- Guides a flat cotton wick, 12.7 x 2 mm, up through a lantern's burner to the flame.
- Heights are from the underside of the burner's flange.
- The burner's floor is at −26 mm and its top plate at about +3 mm. Both have a slot cut to suit this part, and it is fixed at the floor, where it is cool.
- The wick's lit edge stands at +13 mm.
- Two toothed wheels, 8 mm across and 0.76 mm thick, drive the wick from one side. They sit 3.2 mm either side of the middle. Their axle is at −11.4 mm and 4.1 mm from the wick's mid-plane.
- The wheels press the wick against the opposite wall, and that friction holds the flame's setting.
- About 150 °C at the upper end; kerosene throughout.
- 200,000 per year.

The wick must slide when the wheels turn, yet be pinched between them and a firm wall. The bore is therefore 13.1 x 2.2 mm, which is 0.4 and 0.2 mm over the wick. The wheels' tips come within 1.2 mm of the far wall, so they press about 0.8 mm into the cotton.

The tube is blanked from 0.38 mm DC01 steel, folded round a mandrel and tinned. The seam stays open by 0.1 mm. It lies on the wall opposite the wheels, so both windows are cut in an unbroken face while the blank is flat.

Each window is 1.56 mm wide, 0.4 mm clear on both sides of its wheel. At the outer face the wheel needs a 6 mm opening, and the window's 7.2 mm leaves about 0.6 mm at each end.

The foot reaches 1.5 mm below the burner's floor and gives the solder an edge to run round. The top ends at +10.5 mm, so 2.5 mm of wick stands bare for the flame.

CAD program (FreeCAD, mm):

```python
"""Wick tube."""

import FreeCAD as App
import Part
from FreeCAD import Vector

T = 0.38
BURNER_FOOT = -26
WICK_W, WICK_T = 12.7, 2  # the standard half-inch flat wick
WICK_TUBE_W, WICK_TUBE_T, WICK_TUBE_BEND, WICK_TUBE_SEAM = WICK_W + 0.4 + 2 * T, WICK_T + 0.2 + 2 * T, 0.4, 0.1
WICK_TUBE_FOOT, WICK_TUBE_TOP = BURNER_FOOT - 1.5, 10.5
WHEEL_T = 0.76
WHEEL_X = 3.2
WHEEL_WINDOW = (WHEEL_T + 0.8, 7.2)
SHAFT_Z = -11.4


def bar(width, thickness, bend):
    """A bar as tall as the tube, with rounded upright edges."""
    box = Part.makeBox(
        width,
        thickness,
        WICK_TUBE_TOP - WICK_TUBE_FOOT,
        Vector(-width / 2, -thickness / 2, WICK_TUBE_FOOT),
    )
    upright = [e for e in box.Edges if abs(e.tangentAt(e.FirstParameter).z) > 0.9]
    return box.makeFillet(bend, upright)


tube = bar(WICK_TUBE_W, WICK_TUBE_T, WICK_TUBE_BEND + T).cut(
    bar(WICK_TUBE_W - 2 * T, WICK_TUBE_T - 2 * T, WICK_TUBE_BEND)
)

seam = Part.makeBox(
    WICK_TUBE_SEAM,
    WICK_TUBE_T,
    WICK_TUBE_TOP - WICK_TUBE_FOOT,
    Vector(-WICK_TUBE_SEAM / 2, -WICK_TUBE_T, WICK_TUBE_FOOT),
)

windows = [
    Part.makeBox(
        WHEEL_WINDOW[0],
        WICK_TUBE_T,
        WHEEL_WINDOW[1],
        Vector(x - WHEEL_WINDOW[0] / 2, 0, SHAFT_Z - WHEEL_WINDOW[1] / 2),
    )
    for x in (-WHEEL_X, WHEEL_X)
]

result = tube.cut(seam).cut(Part.makeCompound(windows))
Part.show(result)
```
